A model helicopter's blade spindle floats in rubber O-rings inside a moulded head, two on each side. Something must keep the two rings apart and also limit how far the spindle can rock.

Distances are along the spindle from the rotor axis.

- Spindle: 8 mm diameter, sliding in by hand.
- O-rings: 2.5 mm thick, centred at 12.25 and 16.75 mm.
- Head bore: 12.3 mm in diameter at 11 mm, widening evenly to 12.44 mm at 17.3 mm.
- The spindle rocks about the rotor axis. It must be free for at least 2° and come to a firm stop before 3.5°.
- Rotor speed up to 2,000 rpm.
- Two per helicopter, 4,000 a year.

Two O-rings 4.5 mm apart and 2.5 mm thick leave a 2 mm gap, so the spacer is 2 mm long. Its 8.1 mm bore slips over the spindle.

The outside diameter is the real choice, because it sets where the rocking stops. At 11 mm there is 0.70 mm between spacer and head bore at the outer end, plus 0.05 mm between spacer and spindle. That 0.75 mm is used up 15.4 mm from the axis, where the edge's chamfer begins, so the spindle stops at about 2.8°, inside the 2° to 3.5° asked for. The rubber does all the work before that.

The face, flat out to 10.8 mm in diameter, also backs most of each O-ring's section, so the ring can't creep over it.

Brass won't mark the spindle when it knocks against it, and it turns quickly. The piece is a plain ring, drilled, turned and parted off from bar. Sharp edges, or the burr that parting off leaves, would cut into the O-rings as they work. All four edges are therefore broken by 0.1 mm, which leaves the stop at about 2.8°.

CAD program (CadQuery, mm):

```python
"""Damper spacer, along z from its inner face, which stands 13.5 mm from the rotor axis."""

import cadquery as cq

O_RING = (8, 2.5)
O_RING_X = (12.25, 16.75)


def tube(bore, d, length, edge=0):
    piece = cq.Workplane("XY").circle(d / 2)
    if bore:
        piece = piece.circle(bore / 2)
    piece = piece.extrude(length)
    if edge:  # after the bore, so that its edges are broken too
        piece = piece.edges("%CIRCLE").chamfer(edge)
    return piece


DAMPER_SPACER = (8.1, 11, O_RING_X[1] - O_RING_X[0] - O_RING[1], 0.1)  # the broken edges spare the O-rings

result = tube(*DAMPER_SPACER)
```
